This pressure housing joins the parts of a submersible camera: over each end fits a clear tube, 140 mm outside and 127 mm inside, with a 121 x 2 mm O-ring and a 1.5 mm seat ring, starting 46 mm from the middle. From the tilt axis at the middle, a 60 mm drum with a 37.9 mm spigot and a zinc anode sits 74 mm up on four M5 on a 47 mm circle; two M10 x 1 fittings with 25 mm faces stand 57 mm up, 42 mm back and 24 mm to each side; and a drive frame, 118.9 mm across and notched 3.5 mm deep at its foot, slides in from the left to stop 30 mm right of the middle, on four M4 and a 4 mm dowel on a 111 mm circle. It meets sea water at 31 bar and a 300 N pull at the drum, must weigh at least 5 kg as ballast, must drain leaks from right to left, and 200 are built yearly.

Sea water, pressure and the wish for weight all point to 316. Sea water can still pit it in the crevices under the O-rings, so it needs the drum's zinc anode, joined to it metal to metal. I turn it from hollow bar in two chuckings, then mill the pad and ports.

The bore is 119 mm, a close slide for the frame. Outside, the barrel bulges from 140 mm at the ends to about 162 mm. That adds ballast and gives the metal for a flat pad 74 mm up, where the M5 threads stay blind and cannot leak. At the thin ends the wall is 10.5 mm, and the hoop stress there is about 2 × 3.1 × 70² / (70² − 59.5²) = 22 MPa. Under the O-rings' grooves only 2.5 mm is left; as a long tube that would see 2 × 3.1 × 62² / (62² − 59.5²) = 78 MPa. The clear tube's end bears on it too, and with that I estimate 122 MPa, against a yield near 205. A raised band runs round the middle.

An inside flange, 7 mm thick with a 102 mm bore, stops the frame. A 6 mm hole at its foot lets leaked water through.

Each end has an 8.5 mm spigot with the O-ring's groove. Beyond the groove its land is crowned to 60 mm radius, so the tube does not bear on a sharp edge as it bows inward.

CAD program (build123d, mm):

```python
"""Hull."""

import math
from build123d import *

PITCH = {2: 0.4, 2.5: 0.45, 3: 0.5, 4: 0.7, 5: 0.8}  # ISO metric coarse
CLEAR = {2: 2.4, 2.5: 2.9, 3: 3.4, 4: 4.5, 5: 5.5}  # ISO 273 medium
LEAD_IN = 0.5
BREAK = 0.3
PIN_PRESS = 0.02  # reamed under a dowel's size, or over it for a slide fit
HULL_X, BARREL_R = 44.5, 95  # half width, and the radius of the bulge
BAND_D, BAND_TOP_X, BAND_FOOT_X = 164, 9.5, 11.5
HULL_BORE = 119  # the necks under the O-ring grooves carry the windows' ends, 122 MPa at 31 bar
FLANGE_X, FLANGE_T, FLANGE_BORE, FLANGE_PCD = 30, 7, 102, 111  # the frame's seat
DRAIN_R = 56
DRAIN_D = 6
PAD_Z, PAD_D, PORT_D, PAD_PCD, PAD_THREAD = 74, 60.5, 38, 47, 9  # the drum's seat
FLANGE_SCREWS, PAD_SCREWS = ((pcd / 2, 4, 45) for pcd in (FLANGE_PCD, PAD_PCD))  # radius, count, first angle
GLAND_X, GLAND_Y, GLAND_Z, GLAND_FACE = 24, 42, 57, 25  # spot faces of connector and relief valve, with room for a socket spanner
GLAND_M, GLAND_PITCH, GLAND_THREAD, GLAND_DEPTH = 10, 1, 13, 24  # M10 x 1
WINDOW_D = 140
WINDOW_BORE = 127
SPIGOT_D, SPIGOT_L, SPIGOT_CROWN_R = WINDOW_BORE - 0.3, 8.5, 60  # the land beyond the groove is crowned as the window bows
GROOVE_W = 2.7
GROOVE_DEPTH = 1.5
GROOVE_AT = 2.8
WINDOW_GROOVE_D = WINDOW_BORE - 2 * GROOVE_DEPTH
FRAME_DOWEL_D = 4
CUT = Mode.SUBTRACT


def barrel(x):
    """The radius of the hull's bulge at x."""
    return WINDOW_D / 2 + math.sqrt(BARREL_R**2 - x**2) - math.sqrt(BARREL_R**2 - HULL_X**2)


def rod(d, z0, z1, mode=Mode.ADD):
    with Locations((0, 0, (z0 + z1) / 2)):
        Cylinder(d / 2, abs(z1 - z0), mode=mode)


def bore(d, z0, z1):
    rod(d, z0, z1, CUT)


def tapped(m, depth):
    """A blind thread down from z = 0, drilled three pitches deeper."""
    bore(m, 0, -depth)
    bore(m - PITCH[m], 0, -depth - 3 * PITCH[m])


def rims(builder, *circles):
    """The round edges about the z axis, each given as (diameter, height)."""
    round_edges = builder.edges().filter_by(GeomType.CIRCLE)
    return [e for e in round_edges for d, z in circles if abs(e.radius - d / 2) < 1e-3 and (e.arc_center - Vector(0, 0, z)).length < 1e-3]


def corners(builder, *points):
    return [v for v in builder.vertices() for p in points if math.dist((v.X, v.Y), p) < 1e-3]


CROWN_END_R = SPIGOT_D / 2 - (SPIGOT_L - BREAK - GROOVE_AT - GROOVE_W) ** 2 / (2 * SPIGOT_CROWN_R)
SPIGOT_LAND = [(GROOVE_AT + GROOVE_W, SPIGOT_D / 2), (SPIGOT_L - BREAK, CROWN_END_R), (SPIGOT_L, CROWN_END_R - BREAK)]

end = HULL_X + SPIGOT_L
edge, crown, tip = ((HULL_X + along, r) for along, r in SPIGOT_LAND)
with BuildPart() as hull:
    with BuildSketch() as section:
        with BuildLine():
            Polyline(crown, tip, (end, HULL_BORE / 2), (0, HULL_BORE / 2), (0, BAND_D / 2), (BAND_TOP_X, BAND_D / 2), (BAND_FOOT_X, barrel(BAND_FOOT_X)))
            RadiusArc((BAND_FOOT_X, barrel(BAND_FOOT_X)), (HULL_X, WINDOW_D / 2), BARREL_R)
            Polyline((HULL_X, WINDOW_D / 2), (HULL_X, SPIGOT_D / 2), edge)
            RadiusArc(edge, crown, SPIGOT_CROWN_R)
        make_face()
        chamfer(corners(section, (end, HULL_BORE / 2)), LEAD_IN)
        with Locations((HULL_X + GROOVE_AT, WINDOW_GROOVE_D / 2)):
            Rectangle(GROOVE_W, GROOVE_DEPTH, align=Align.MIN, mode=CUT)
        mirror(about=Plane.YZ)
        with Locations((FLANGE_X, FLANGE_BORE / 2)):
            Rectangle(FLANGE_T, (HULL_BORE - FLANGE_BORE) / 2, align=Align.MIN)
        chamfer(corners(section, (FLANGE_X, FLANGE_BORE / 2), (FLANGE_X + FLANGE_T, FLANGE_BORE / 2)), LEAD_IN)
    revolve(axis=Axis.X)
    with Locations(Plane.YZ):  # the frame's screws and dowel, and the drain
        with PolarLocations(*FLANGE_SCREWS):
            bore(CLEAR[4], FLANGE_X, FLANGE_X + FLANGE_T)
        with Locations((0, FLANGE_PCD / 2)):
            bore(FRAME_DOWEL_D + PIN_PRESS, FLANGE_X, FLANGE_X + FLANGE_T)
        with Locations((0, -DRAIN_R)):
            bore(DRAIN_D, FLANGE_X, FLANGE_X + FLANGE_T)
    bore(PAD_D, PAD_Z, BAND_D / 2)
    bore(PORT_D, FLANGE_BORE / 2, PAD_Z)
    chamfer(rims(hull, (PORT_D, PAD_Z)), 2 * LEAD_IN)
    with Locations((0, 0, PAD_Z)), PolarLocations(*PAD_SCREWS):
        tapped(5, PAD_THREAD)
    with Locations((-GLAND_X, GLAND_Y, GLAND_Z), (GLAND_X, GLAND_Y, GLAND_Z)):
        bore(GLAND_FACE, 0, BAND_D / 2 - GLAND_Z)
        bore(GLAND_M, 0, -GLAND_THREAD)
        bore(GLAND_M - GLAND_PITCH, 0, -GLAND_DEPTH)

result = hull.part
```
